In a powered chair, this upright cross wall joins the chassis sides and holds the front of the seat's lift tower. Measured from the chassis centre line and the floor tray's top, it meets side plates at ±143 mm, the tray at 0 and a loose deck at 288.5 mm. The tower is held by M6 screws at ±50 mm, 44.5 and 264.5 mm up, and passes on a rolling moment of 160 N m. A controller board with holes at 78 × 66 mm sits on the front, centred 212.5 mm up, below an 88 mm wide cover stay that is fixed from about 252 mm up. Leads pass at ±86 mm, 197.5 mm up, through grommets for a 40 mm hole. Batteries behind, centred at ±98.5 mm, need air. The deck's side lips hang down to 264 mm, where they stand ±108 mm from the centre line. Steam reaches it; 20 are needed a year.

The wall is loaded in its own plane, so a flat sheet is enough: 3.04 mm S235, laser-cut, welded to tray and sides, and powder coated with them. The four tower screws stand 121 mm from their common centre, so 160 N m puts 160 / (4 × 0.121) = 330 N on each, or 18 MPa of bearing pressure in the sheet.

Their holes are 7.5 mm for M6, because welding will move the wall a little. The outline is full width to 159.5 mm above the tray, where the side plates hold it, then tapers to a flat of 130 mm at the top. That keeps it inside the deck's lips and still gives the deck a ledge.

Two 40 mm holes take the grommets. Two 56 mm holes, level with the batteries, let air through. Four 4.2 mm holes take pressed standoffs for the controller, so its screws need no access from behind.

The part in CadQuery (millimetres):

```python
"""Front bulkhead, drawn flat: y is the height above the ground, with the floor tray's top at y = 45.5, and z points to the chair's front."""

import cadquery as cq

SIDES = (1, -1)  # left, right
SHEET = 3.04
HALF_W = 146
INNER_W = HALF_W - SHEET
FLOOR_Z = 45.5
BULKHEAD_KNEE = 205
BULKHEAD_TOP = (72, 334)
CABLE_PORT, CABLE_PORT_D = (86, 243), 40
BATTERY_X = 98.5
TOWER_BOLTS = [(50, 90), (50, 310)]
CONTROLLER, CONTROLLER_Z = (88, 76), 258

half = [(INNER_W, FLOOR_Z), (INNER_W, BULKHEAD_KNEE), BULKHEAD_TOP]
part = (
    cq.Workplane("XY")
    .polyline(half + [(-x, y) for x, y in half[::-1]])
    .close()
    .extrude(SHEET)
    .edges("|Z")
    .edges(">Y")
    .fillet(12)
)

part = (
    part.pushPoints([(s * x, z) for s in SIDES for x, z in TOWER_BOLTS])
    .circle(7.5 / 2)
    .cutBlind(SHEET)
    .pushPoints([(s * CABLE_PORT[0], CABLE_PORT[1]) for s in SIDES])
    .circle(CABLE_PORT_D / 2)
    .cutBlind(SHEET)
    .pushPoints([(s * BATTERY_X, 135) for s in SIDES])  # air for the batteries
    .circle(56 / 2)
    .cutBlind(SHEET)
    .pushPoints(
        [
            (s * (CONTROLLER[0] / 2 - 5), CONTROLLER_Z + t * (CONTROLLER[1] / 2 - 5))
            for s in SIDES
            for t in SIDES
        ]
    )
    .circle(4.2 / 2)
    .cutBlind(SHEET)
)

result = part
```
